A homogenizer probe needs its drive shaft: 25,000 rpm, 0.03 N m running and 0.1 N m at peak, clockwise seen from above. Yearly need: 160.

Heights count up from the shoulder that the knife seats against.

- Knife, below: M4 thread, 8 mm deep.
- PTFE bush, 5.09 mm bore: 0.5 to 10.5.
- Ball bearing, 5 mm bore: 126.5 to 131.5.
- Thrust washer: up to 132.5.
- Drive collar, 5 mm bore: 132.5 to 141.5, with an M3 set screw at 137.

The lower half runs in saline, tissue and detergent. For cleaning, the user takes off the drive collar and pulls the shaft out downward through bearing and bush.

Speed decides the diameter. Between bush and bearing the shaft spans 123.5 mm. At 5 mm its first whirling speed, (π/2)√(EI/mL⁴), is 633 Hz or 38,000 rpm as a plain bar. Knife and drive collar hang outside the supports and lower that somewhat, so I go no thinner.

Torque is no problem: at the 3 mm neck, 0.1 N m gives 16 x 100 / (π x 27) = 19 MPa.

I use 316 for the saline. The shaft is one plain diameter, 141.5 mm long and ground, so it slides out through bearing and bush. At the top a flat 0.5 mm deep and 8 long takes the set screw; any burr the screw raises lies below the round and can't catch in the bearing.

The M4 thread is right-handed, so the tissue's drag tightens the knife. A relief 1.8 mm long behind the thread lets the knife seat squarely on the shoulder. The thread ends 7 mm down, inside the knife's 8.

The model, in CadQuery:

```python
"""Rotor shaft. The origin is at the shoulder that the knife screws against."""

import cadquery as cq

ARM_T = 3
ARM_Z = 390
PROBE_Z = ARM_Z + ARM_T  # top of the probe's flange; this and the other _Z heights count from the machine's floor plate
TIP_Z = 272
SHANK_L = 27
KNIFE_L = 16
KNIFE_Z = TIP_Z + 0.5
SHAFT_D, SHAFT_THREAD, SHAFT_RELIEF, SHAFT_FLAT = 5, 7, (3, 1.8), (2, 8)
DRIVE_SEAT = 9
DRIVE_Z = PROBE_Z + SHANK_L + 1
SHAFT_L = DRIVE_Z + DRIVE_SEAT - KNIFE_Z - KNIFE_L


def turned(profile):
    """A body of revolution about z from corners (diameter, z)."""
    return cq.Workplane("XZ").polyline([(d / 2, z) for d, z in profile]).close().revolve(360, (0, 0), (0, 1))


(neck, run), (flat, long) = SHAFT_RELIEF, SHAFT_FLAT
shaft = turned([(0, -SHAFT_THREAD), (3, -SHAFT_THREAD), (4, 0.5 - SHAFT_THREAD), (4, -run), (neck, -run), (neck, 0), (SHAFT_D, 0), (SHAFT_D, SHAFT_L - 0.4), (SHAFT_D - 0.8, SHAFT_L), (0, SHAFT_L)])
shaft = shaft.cut(
    cq.Workplane("XY", origin=(flat, 0, SHAFT_L - long))
    .box(SHAFT_D - flat, SHAFT_D, long, centered=(False, True, False))
)

result = shaft
```
